In a print head that can be mounted upside down, the topmost ink bag lies in an open tray and needs something above it to keep it there. The filled bag weighs 180 g, is 148 mm long and lies 3 to 62 mm from a vertical frame wall; that wall has two M3 threads 14.5 mm above the bag's top, 66 mm either side of its middle, and screws can be reached only from the side opposite the wall. Loose wires cross 4 mm above the bag, an emergency stop can throw the bag upward or downward at up to 35 m/s², gravity included, and 60 are needed a year.

The lid can be held at the wall only, so it is a shelf: a flat sheet over the bag with one flange up the wall. The flange points upward because the bag fills the space below, and its screws then face the open side.

I use 1.5 mm aluminium 5052-H32, cut by laser, bent once and anodised. The shelf lies 0.5 mm above the bag and leaves about 2 mm to the wires. It is 152 mm long and reaches 61 mm from the wall, so it covers nearly the whole bag. The flange is 20 mm high with two 3.4 mm holes.

In an emergency stop the bag presses with 0.18 × 35 = 6.3 N. About 30 mm from the bend, that gives 6.3 × 30/(152 × 1.5²/6) = 3.3 MPa, so the far edge needs no support.

CAD program (OpenSCAD, mm):

```openscad
// Tray lid; the frame wall's face is at x = -32, the bag's top at z = -0.5 and its middle at y = 0.

$fn = 96;
eps = 0.01;

clear_3 = 3.4;
sheet = 1.5;
sheet_r = 1.5;
tray_size = [64, 152];
tray_back = 20;
tray_holes = [for (y = [-66, 66]) [-tray_size[0] / 2, y, 14]];

wide = tray_size[0];
long = tray_size[1];
edge = sheet + sheet_r;

// A right-angled flange's section, from the sheet's edge out along -x; leg is its outer height.
module flange(leg, t = sheet, r = sheet_r) {
    translate([0, r + t])
        intersection() {
            difference() {
                circle(r + t);
                circle(r);
            }
            translate([-r - t, -r - t]) square(r + t);
        }
    translate([-r - t, r + t]) square([t, leg - r - t]);
}

module section() {
    translate([edge - wide / 2, 0]) {
        square([wide - 2 * edge, sheet]);
        flange(tray_back);
    }
}

difference() {
    rotate([90, 0, 0])
        linear_extrude(height = long, center = true)
            section();
    for (p = tray_holes)
        translate(p - [eps, 0, 0])
            rotate([0, 90, 0])
                cylinder(d = clear_3, h = sheet + 2 * eps);
}
```
